The installer joins the protective conductors of mains, generator and load in our transfer switch panel. They are up to 70 mm², with M8 lugs, and this part is where they meet.

It hangs on two M8 posts on the mounting plate, one 116 mm above the other. Nuts on the posts hold it 6.8 mm in front of the plate. Use the line through the posts as the datum: the plate's folded edge stands 12.5 mm to the right of it.

Each of the three lugs gets its own M8 bolt between the posts, put in from behind, with a head 5.3 mm high. The lugs go on the front, under 16 mm washers. The bolts have to be reached with a spanner one at a time.

An earth fault can bring 8 kA for 1 s. Dry indoor air up to 40 °C. Yearly need: 1,000.

Three lugs and two posts in one line need only a straight piece of flat copper with five holes. It is sawn from 20 x 4 mm bar and drilled, so no tool has to be made for 1,000 a year.

The 116 mm between the posts is divided into four steps of 29 mm. That leaves 13 mm between neighbouring 16 mm washers. All holes are 8.5 mm for M8, and the bar runs 10 mm past the outer ones, to a length of 136 mm.

The full section of 80 mm² is more than the 70 mm² of a cable. At a hole it falls to (20 - 8.5) x 4 = 46 mm², where 8 kA means 174 A/mm² for 1 s. This neck is short and lies under a clamped lug or washer that takes up heat; its temperature is still to be tested.

With a width of 20 mm the bar stays 2.5 mm clear of the plate's edge. The bolt heads behind it have 1.5 mm to the plate.

CAD program (CadQuery, mm):

```python
"""Earth bar."""

import cadquery as cq

BAR_WIDE, BAR_T, BOLT_HOLE = 20, 4, 8.5  # M8, for lugs of 70 mm2
EARTH_V = 160
EARTH_L = 136
EARTH_PITCH = 29
EARTH_VS = [EARTH_V + k * EARTH_PITCH for k in (2, 1, 0, -1, -2)]

result = (
    cq.Workplane("XY")
    .rect(BAR_WIDE, EARTH_L)
    .extrude(BAR_T)
    .pushPoints([(0, v - EARTH_V) for v in EARTH_VS])
    .circle(BOLT_HOLE / 2)
    .cutThruAll()
)
```
